The aluminium swivel body of a gripper head has a 6 mm reamed bore, open at the body's tip with a 0.5 mm chamfer at the mouth, through which the cable's seat is machined. It must be closed against coolant, to IP65, and opened again for service.

From the mouth inward: two M4 set screws enter at 14.5 mm from opposite sides, both of which coolant reaches, and the wiring space breaks into the bore at 24 mm. The closure must not reach into that space, where loose cores lie, nor stand out at the mouth. The set screws hold it. There is no pressure behind it, and the only load is the pull at removal. Whatever seals it must survive being pushed in past sharp edges, or not meet any. 300 a year.

A plain turned plug will do, in 6061-T6 like the body round it. It is 5.96 mm across for an easy slide and 24 mm long, so it fills the bore up to the wiring space and ends flush at both sides.

An O-ring with 1 mm cord seals it. Its groove is 4.5 mm across at the floor, which leaves 0.75 mm for the cord. The groove lies 10.5 mm from the mouth, outside the set screws, so the ring never crosses their holes on the way in. The mouth's chamfer opens to 7 mm and leads in the ring, which stands 6.5 mm across. The screws' threads come in behind the ring, which can't seal them: the screws are set in anaerobic compound, of a grade that hand tools undo, and in fresh compound after each service.

At 14.5 mm the plug is necked to 5 mm over a length of 4.5 mm. The screws press there, and any burr they raise stays below the bore. An M4 thread in the outer end takes a screw for pulling the plug; its hole ends before the O-ring groove. Turning, tapping and parting off take one chucking.

The part in CadQuery (millimetres):

```python
"""Tip plug. z = 0 is its outer end, flush with the bore's mouth, and the plug runs inward to -z.

BODY_TIP (the mouth), TIP_RING_X and TIP_LOCK_X are places along the bore, counted inward from a zero of the whole head; only their differences matter here.
"""

import math
import cadquery as cq

BODY_TIP = -52.5
PLUG_BORE = 6
TIP_PLUG_D, TIP_PLUG_L, TIP_PLUG_NECK = PLUG_BORE - 0.04, 24, (5, 4.5)
TIP_RING, TIP_RING_X, TIP_GROOVE_W = (4.5, 1), -42, 1.5  # O-ring, outside the set screws' holes so that it never crosses them
TIP_LOCK_X = -38

# pulling thread
size, pitch, thread_depth = 4, 0.7, 6.5
drill_d, depth = size - pitch, thread_depth + 2 * pitch  # to the end of the full diameter
lead = 0.25  # chamfer at the mouth
point = 140  # the drill's point


def turned(outline):
    """A solid of revolution from (radius, height) points."""
    return cq.Workplane("XZ").polyline(outline).close().revolve(360, (0, 0, 0), (0, 1, 0))


r, neck, lock, ring = TIP_PLUG_D / 2, TIP_PLUG_NECK[0] / 2, BODY_TIP - TIP_LOCK_X, BODY_TIP - TIP_RING_X
plug = turned([(0, 0), (0, -TIP_PLUG_L), (r - 0.5, -TIP_PLUG_L), (r, 0.5 - TIP_PLUG_L), (r, lock - TIP_PLUG_NECK[1] / 2), (neck, lock - TIP_PLUG_NECK[1] / 2),
               (neck, lock + TIP_PLUG_NECK[1] / 2), (r, lock + TIP_PLUG_NECK[1] / 2), (r, -0.2), (r - 0.2, 0)])

# O-ring groove
groove = (
    cq.Workplane("XY", origin=(0, 0, ring - TIP_GROOVE_W / 2))
    .circle(TIP_PLUG_D)
    .circle(TIP_RING[0] / 2)
    .extrude(TIP_GROOVE_W)
)

thread = turned([(0, 0), (size / 2 + lead, 0), (size / 2, -lead), (size / 2, -thread_depth), (drill_d / 2, -thread_depth), (drill_d / 2, -depth),
                 (0, -depth - drill_d / 2 / math.tan(math.radians(point / 2)))])

result = plug.cut(groove).cut(thread)
```
